In a robot vacuum cleaner, dirty air rises through a duct into a bin that the owner lifts out every few days. This part seals the joint between them.

- Duct mouth: 8 x 72 mm, in a flat rim about 3 mm wide all round.
- Bin: its flat underside comes to rest 2 mm above the rim, with an opening of 8 x 70 mm on the same centre. It comes down and lifts off vertically.
- Walls of the bin stand 4.2 mm outside the mouth at its rear edge and 4.4 mm outside at both ends; the seal must not touch them.
- Only the empty bin's weight, 1.5 N, and a light push from a lid close the joint.
- Up to 700 Pa of suction; air with dust and hair.
- The seal stays on the duct when the bin is taken out.
- 100,000 a year.

The joint closes with little more than 1.5 N, so the seal has to be very soft. I use self-adhesive polyurethane foam, cut on a steel-rule die, which suits a flat frame with no other features.

The foam is 3 mm thick. In the 2 mm gap it is squeezed by a third, which also takes up tolerance in the bin's height. Its opening is the duct's own 8 x 72 mm, so no edge of the foam stands in the stream to catch hair. The frame is 3.2 mm wide, covering the rim and overhanging it by about 0.2 mm, and still clears the bin's walls by 1 mm.

That gives about 540 mm² of foam. At roughly 3 kPa it pushes back with 1.6 N, which bin and lid together can hold; the foam grade needs a trial fit. The adhesive side goes on the duct.

The part in CadQuery (millimetres):

```python
"""Inlet gasket. It lies on the duct's rim at z = 0; the mouth's centre is at x = -15, y = 0, and +x points to the rear."""

import cadquery as cq

INLET_W = 72
CHIMNEY_X = (-19, -11)
INTAKE_RIM = 3.2
GASKET_T = 3
CORNER_R = 1

length = CHIMNEY_X[1] - CHIMNEY_X[0]
mouth = cq.Workplane("XY", origin=(sum(CHIMNEY_X) / 2, 0, 0))

opening = mouth.rect(length, INLET_W).extrude(GASKET_T).edges("|Z").fillet(CORNER_R)

foam = (
    mouth.rect(length + 2 * INTAKE_RIM, INLET_W + 2 * INTAKE_RIM)
    .extrude(GASKET_T)
    .edges("|Z")
    .fillet(CORNER_R + INTAKE_RIM)
    .cut(opening)
)

result = foam
```
